Everything that spins in this turbomolecular pump sits on one shaft, at 60,000 rpm. Sizes in mm, z up from the top of the ball bearing.

- Ball bearing: bore 8, z −7 to 0. An M6 oil nut clamps it from below, centred on the same 8 mm over 2 mm.
- Motor magnet: bore 12, z 11 to 35, bonded. The motor's iron round it has a 21 bore up to z 34.5.
- Rotor pack, aluminium 2618: 20 mm bores, z 47 to 112.5. It is shrunk on in one stroke, hot, with the cold shaft entering from below. It runs at up to 90 °C.
- Safety bearing: bore 6, z 116.5 to 121.5, dry. It must have 0.15 of radial play and catch the shaft after a knock.

Magnets pull the rotor upward by an estimated 68 N at most. While the oil nut is tightened, a 5 mm socket must hold the top end. 1,500 a year.

The shaft has to pass through the whole pack in one stroke, so above its collar no step is wider than the one below it. I turn it from 17-4PH, harden it and grind the seats. The hardness serves the bearing seat and the dry journal, and hardening distorts this steel little.

- **Pack seat, 20.07 mm.** It is 0.07 mm tight. Aluminium grows more: 20 × 70 K × 11.5e-6 = 0.016 mm at 90 °C, which leaves 0.054 mm before the growth from spinning.
- **Collar, 23 mm, at z 43.5 to 47.** It stops the pack.
- **Waist, 19 mm.** It gives the magnet a shoulder at z 35.
- **Lower end.** The 8 mm seat is 9 mm long: 7 for the bearing, 2 to centre the oil nut. In the thread's 4.4 mm relief the pull adds at most 68 / 15.2 = 4.5 MPa to the stress from tightening the nut.
- **Journal, 5.7 mm.** This gives the 0.15 mm of play. Its top 4 mm are a 5 mm hexagon for the socket.

CAD program (FreeCAD, mm):

```python
"""Shaft."""

import math

import FreeCAD as App
import Part
from FreeCAD import Vector

EDGE = 0.5
FINE_PLAY = 0.02
M6_D = 6
RELIEF_W = 2
RELIEF_OUT = 1.6
FOOT_H = 11
DAMPER_SEAT = 27.5
DAMPER_TOP = 37.5
SEAT_D = 20
SHRINK = 0.07
LOWER_PITCH = 7.5
MIDDLE_PITCH = 10
DRAG_HUB_H = 11
BALL_BEARING = (8, 22, 7)
STEM_D, STUD_L, WAIST_D, WAIST_Z, COLLAR_Z, SEAT_Z, SHAFT_D = 12, 9.5, 19, 35, 43.5, 47, 23
JOURNAL_D, JOURNAL_L, HOLD_HEX, HOLD_L = 5.7, 14, 5, 4  # a socket holds the tip while the oil nut is tightened
NUT_PILOT = 2
HEAD_FLOOR = 9.5
Z_MOTOR = FOOT_H
Z_BEARING = Z_MOTOR + (DAMPER_SEAT + DAMPER_TOP - BALL_BEARING[2]) / 2
Z_SHAFT = Z_BEARING + BALL_BEARING[2]
Z_DRAG_HUB = Z_SHAFT + SEAT_Z
Z_HEAD = Z_DRAG_HUB + DRAG_HUB_H + 2 * LOWER_PITCH + 3 * MIDDLE_PITCH
SEAT_TOP = Z_HEAD + HEAD_FLOOR - Z_SHAFT
SHAFT_TOP = SEAT_TOP + JOURNAL_L
STUD_TOP, STUD_END = -BALL_BEARING[2] - NUT_PILOT, -BALL_BEARING[2] - STUD_L


def section(*corners):
    """Half section of a turned piece. A corner is (diameter, z) or (diameter, z, chamfer)."""
    points = [Vector(d / 2, 0, z) for d, z, *_ in corners]
    outline = []
    for i, (point, corner) in enumerate(zip(points, corners)):
        if len(corner) == 3:
            for neighbour in (points[i - 1], points[(i + 1) % len(points)]):
                outline.append(point + (neighbour - point).normalize() * corner[2])
        else:
            outline.append(point)
    return Part.Face(Part.makePolygon(outline + outline[:1]))


def hexagon(across, z, length):
    """What a milled hexagon takes away, from z down."""
    radius = across / 2 / math.cos(math.radians(30))
    corners = [
        Vector(radius * math.cos(math.radians(60 * i)), radius * math.sin(math.radians(60 * i)), z - length)
        for i in range(6)
    ]
    core = Part.Face(Part.makePolygon(corners + corners[:1])).extrude(Vector(0, 0, length))
    return Part.makeCylinder(across, length, Vector(0, 0, z - length)).cut(core)


def shaft_blank():
    race, stem, seat, journal = BALL_BEARING[0], STEM_D - FINE_PLAY, SEAT_D + SHRINK, JOURNAL_D
    relief = M6_D - RELIEF_OUT
    half = section(
        (0, STUD_END), (M6_D, STUD_END, EDGE), (M6_D, STUD_TOP - RELIEF_W), (relief, STUD_TOP - RELIEF_W),
        (relief, STUD_TOP), (race, STUD_TOP, EDGE), (race, 0), (stem, 0, EDGE), (stem, WAIST_Z),
        (WAIST_D, WAIST_Z, EDGE), (WAIST_D, COLLAR_Z), (SHAFT_D, COLLAR_Z, EDGE), (SHAFT_D, SEAT_Z), (seat, SEAT_Z),
        (seat, SEAT_TOP, EDGE), (journal, SEAT_TOP), (journal, SHAFT_TOP, EDGE), (0, SHAFT_TOP))
    return half.revolve(Vector(0, 0, 0), Vector(0, 0, 1), 360)


result = shaft_blank().cut(hexagon(HOLD_HEX, SHAFT_TOP, HOLD_L))
Part.show(result)
```
